A vehicle's electrical box is folded from one 1.5 mm steel sheet, and where two walls and the floor meet, each of its four corners stays open by 3.75 × 3.75 mm. We need something that closes such a corner against road spray, from the underside of the floor up to a flat lip plate whose underside lies 128.5 mm higher; it carries no load, must join the sheet tightly and take the same paint, and 800 are needed a year.

The gap is a long square channel, so a length of square bar fills it with no shaping at all. Letting the walls overlap would need longer flanges and a lap that traps water and can't be coated inside.

I take 4 mm square bar, a stock size. Set against the ends of both walls, it stands 0.25 mm proud outside, which gives the weld some metal to melt without burning back the 1.5 mm sheet. Mild steel welds readily to the box.

The bar is sawn to 128.5 mm. It starts flush with the floor's underside, so it closes the floor's corner too, and ends under the lip plate, which is welded on top of it. The powder coat goes on afterwards over box and bars together.

CAD program (build123d, mm):

```python
"""Box corner bar."""

import math
from build123d import *

ADD = Mode.ADD
BOX = (340, 310, 130)
BOX_T = 1.5
BOX_BAR = 4


def sin(degrees):
    return math.sin(math.radians(degrees))


def tan(degrees):
    return math.tan(math.radians(degrees))


def outline(*corners):
    """A face inside the corners (x, y) or (x, y, radius)."""
    points, edges, turns = [Vector(c[0], c[1]) for c in corners], [], []
    for k, corner in enumerate(corners):
        here = points[k]
        back, on = (points[k - 1] - here).normalized(), (points[(k + 1) % len(points)] - here).normalized()
        radius, half = (*corner, 0)[2], back.get_angle(on) / 2
        turns.append((here + back * radius / tan(half), here + (back + on).normalized() * (radius / sin(half) - radius), here + on * radius / tan(half)) if radius else (here,))
    for before, turn in zip(turns[-1:] + turns, turns):
        if (turn[0] - before[-1]).length > 1e-6:
            edges.append(Edge.make_line(before[-1], turn[0]))
        if len(turn) == 3:
            edges.append(Edge.make_three_point_arc(*turn))
    return Face(Wire(edges))


def oblong(x0, x1, y0, y1, r=0):
    return outline((x0, y0, r), (x1, y0, r), (x1, y1, r), (x0, y1, r))


def centred(w, h, r=0):
    return oblong(-w / 2, w / 2, -h / 2, h / 2, r)


def pad(face, start, end, plane=Plane.XY, mode=ADD):
    """Extrudes a sketch on a plane between two heights."""
    extrude(plane.offset(start) * face, amount=end - start, dir=plane.z_dir, mode=mode)


with BuildPart() as part:
    pad(centred(BOX_BAR, BOX_BAR), 0, BOX[2] - BOX_T)

result = part.part
```
